On the wearer's side of a powered hip drive, a crank turns in front of a fixed gear housing. A cap must cover both, so that clothing isn't caught and splashes stay out.

Datum: hip axis, and the crank's face toward the wearer; depths count outward from that face.

- The cap turns with the crank, which swings 155 degrees and has an M3 thread in its centre.
- The crank's round flange is 64.6 mm across. Its arm, 42.4 mm wide and 5 mm thick, runs out radially past the cap.
- Fixed parts inside reach 51 mm radius from a depth of 0.7 mm, and the gear housing reaches 52 mm from 5.5 mm. Two fixed screw heads, at 41 mm radius, stand 0.4 mm in front of the datum face.
- A fixed outer shell begins at a depth of 10.4 mm.
- The cap may stand at most 5 mm toward the wearer, who leans on it through clothes.
- Make 200 a year.

Since the cap lies against the hip, its outer edge is rounded to 10 mm and its screw head sits in an 8 mm recess. It is printed from PA12 powder with a 1.6 mm wall.

The cap is 112 mm across and 13.2 mm deep, and stands 4 mm toward the wearer. Its rim overlaps the gear housing by 3.7 mm with a radial gap of 2.4 mm. That makes a labyrinth without a rubbing seal, and the rim still ends 1.2 mm short of the fixed shell.

A centre post 14 mm across takes the M3 screw. A ring about 60 mm across rests on the crank's flange, so the thin face doesn't give when the wearer leans on it. The rim has a slot 42.8 mm wide for the crank's arm, which also makes the cap turn with it. An arm 5 mm thick fills only part of the slot's depth of 9.2 mm. The other 4.2 mm interrupt the labyrinth: splashes and loose threads can reach the 0.5 mm gap between the moving arm and the housing. The cap can't bridge them itself, since it slips over the arm from the wearer's side. So the crank's designer is asked to make the arm 9 mm thick from 54.4 mm radius on, over its whole width, with the added 4 mm on its outward face. This step continues the rim: it overlaps the housing by 3.5 mm with the same radial gap of 2.4 mm, and ends 1.4 mm short of the fixed shell. The slot is open at the rim's end, so the cap still slips over the thicker arm. The crank doesn't have this step yet; until it does, the 4.2 mm stay open to splashes and threads.

CAD program (CadQuery, mm):

```python
"""Inner cap. It turns with the crank, and overlaps the gear housing as a labyrinth. The arm's slot is left for a step on the crank's arm to fill.
z = 0 is the cap's face toward the wearer, and z runs outward; the datum, the crank's face, lies at z = 4. x runs along the crank's arm."""

import cadquery as cq

WALL = 1.6  # printed covers
CLEAR = {2.5: 2.9, 3: 3.4, 4: 4.5, 5: 5.5, 6: 6.6}  # clearance holes
CRANK_Z = 4
CLAMP_D = 64.6
CAP_R, CAP_TOP, CAP_EDGE = 56, 13.2, 10
LUG_T = 7.5
FORK_GAP = 27.4
FORK_W = FORK_GAP + 2 * LUG_T

cap = (
    cq.Workplane("XY")
    .circle(CAP_R)
    .extrude(CAP_TOP)
    .faces("<Z")
    .edges()
    .fillet(CAP_EDGE)
    .faces(">Z")
    .shell(-WALL)
)

boss = cq.Workplane("XY").circle(14 / 2).extrude(CRANK_Z)
ring = (
    cq.Workplane("XY", origin=(0, 0, WALL))
    .circle(CLAMP_D / 2 - 2)
    .circle(CLAMP_D / 2 - 4)
    .extrude(CRANK_Z - WALL)
)
slot = cq.Workplane("XY", origin=(CLAMP_D / 2, 0, CRANK_Z)).box(
    CAP_R, FORK_W + 0.4, CAP_TOP, centered=(False, True, False)
)

result = (
    cap.union(boss)
    .union(ring)
    .cut(slot)
    .faces("<Z")
    .workplane(origin=(0, 0, 0))
    .cboreHole(CLEAR[3], 8, WALL)
)
```
